- Brings two oil lines out of a hydraulic block, one to a pressure transducer and one to a filling port.
- Frame: x rearward from the block's front face, y out from the joint, z up from the motor's axis; mm.
- Joint at y 0: rod-side port (x 11.5, z 14) and piston-side port (32.5, 16.5), both 4 mm, with O-rings in the main block's 8.5 mm recesses; M5 threads at x 24, z 0 and 21.
- Transducer fitting: M14 × 1.5 with a face O-ring, pointing rearward at z 11. The transducer is 31 across, and needs 15 mm between it and the main block for its cable.
- Filling: a 9/16-18 SAE plug, reached from above.
- 210 bar in both lines. 300 a year.

Cable room puts the transducer's axis at least 30.5 mm out; at 36 there are 20 mm free. Each line is then one straight 4 mm drilling from the joint: 36 mm to the transducer's port and 42 to the filling port. They meet nothing else, so no hole needs an extra plug.

The block is 51 × 69 × 34 mm, milled from 6061-T6 on all six faces and anodised. Solid metal is safest at 210 bar.

Two M5 screws run through its whole width, their heads sunk 7 mm. At 62 mm long the 5.5 mm holes are drilled from both ends to keep them straight. Both ports together push the joint apart with 2 × 57 mm² × 21 MPa = 2.4 kN, which two M5 screws hold.

The transducer's port has a flat recess for its ring and is tapped to 13 mm deep.

The part in FreeCAD (millimetres):

```python
"""Side block. The main block's front face lies at x 58 and the joint at y 117; z is measured from the motor's axis."""

import math
import FreeCAD as App
import Part
from FreeCAD import Vector

NX = Vector(-1, 0, 0)
PY = Vector(0, 1, 0)
NY = Vector(0, -1, 0)
NZ = Vector(0, 0, -1)
DRILL_POINT, SEAT_ANGLE = 118, 12
CLEAR = {3: 3.4, 4: 4.5, 5: 5.5, 6: 6.6}
POINT = math.tan(math.radians(90 - DRILL_POINT / 2))  # height of a drill's point for each mm of radius

RING_DEPTH = 1.15
PASSAGE = 4  # oil ways
BOSS_RING = 18.5  # recess for a 15.5 x 1.5 O-ring round an M14 x 1.5 port
# SAE J514 hollow hexagon plug, -6, 9/16-18, in an SAE J1926-1 port
LARGE_PLUG = {"thread": 14.29, "recess": 18, "seat": 15.7, "seat_l": 2.5, "tap_drill": 12.9, "tapped": 12.7}
PLUG_HEAD = 2.8  # the heads lie flush


def spun(points):
    """A solid of revolution about z from (diameter, z) points."""
    corners = [Vector(d / 2, 0, z) for d, z in points]
    profile = Part.Face(Part.makePolygon(corners + corners[:1]))
    return profile.revolve(Vector(0, 0, 0), Vector(0, 0, 1), 360)


def flat(d, depth):
    return Part.makeCylinder(d / 2, depth)


def drilled(d, depth):
    return spun([(0, 0), (d, 0), (d, depth), (0, depth + POINT * d / 2)])


def seat(d, depth, length):
    knee, end = d - 2 * length * math.tan(math.radians(SEAT_ANGLE)), depth + length
    return spun([(0, depth), (d, depth), (knee, end), (knee - 3, end + 1.5), (0, end + 1.5)])


def plugged(depth, plug):
    return [flat(plug["recess"], PLUG_HEAD), seat(plug["seat"], PLUG_HEAD, plug["seat_l"]),
            drilled(plug["tap_drill"], depth), flat(plug["thread"], PLUG_HEAD + plug["tapped"])]


def boss_port(depth):
    return [flat(BOSS_RING, RING_DEPTH), drilled(14 - 1.5, depth + 2.5), flat(14, depth)]


LOAD_Z = 16.5  # height of the piston-side way above the motor's axis
BLOCK_X0 = 58
BLOCK_Y1 = 117
CHECK_X = 90.5
RISER_X = 69.5
SIDE_SCREW_X, SIDE_SCREW_Z = 82, (0, 21)
FILL_Z = 14  # the rod side's way to the fill port ends under its plug
SIDE_X1, SIDE_Y1, SIDE_TOP, SIDE_BOTTOM = 109, 186, 27, -7
FILL_AT, SENSOR_Y, SENSOR_Z = (69, 159), 153, 11
SIDE_SCREW_SEAT = 7

# mouths, the way into the metal, and the cuts from the mouth
SIDE_HOLES = {
    "fill port": ([(*FILL_AT, SIDE_TOP)], NZ, plugged(18, LARGE_PLUG)),
    "sensor port": ([(SIDE_X1, SENSOR_Y, SENSOR_Z)], NX, boss_port(13) + [drilled(12, 20)]),
    "rod-side way": ([(RISER_X, BLOCK_Y1, FILL_Z)], PY, [drilled(PASSAGE, FILL_AT[1] - BLOCK_Y1)]),
    "piston-side way": ([(CHECK_X, BLOCK_Y1, LOAD_Z)], PY, [drilled(PASSAGE, SENSOR_Y - BLOCK_Y1)]),
    "screws": ([(SIDE_SCREW_X, SIDE_Y1, z) for z in SIDE_SCREW_Z], NY,
               [flat(9, SIDE_SCREW_SEAT), flat(CLEAR[5], SIDE_Y1 - BLOCK_Y1)]),
}


def sink_holes(part, table):
    """Cuts every hole of a table out of the part."""
    for spots, way, cuts in table.values():
        first, *more = cuts
        tool = first.multiFuse(more).removeSplitter() if more else first
        turn = App.Rotation(Vector(0, 0, 1), way)
        for spot in spots:
            part = part.cut(tool.transformed(App.Placement(Vector(*spot), turn).toMatrix()))
    return part.removeSplitter()


block = Part.makeBox(SIDE_X1 - BLOCK_X0, SIDE_Y1 - BLOCK_Y1, SIDE_TOP - SIDE_BOTTOM,
                     Vector(BLOCK_X0, BLOCK_Y1, SIDE_BOTTOM))

result = sink_holes(block, SIDE_HOLES)
Part.show(result)
```
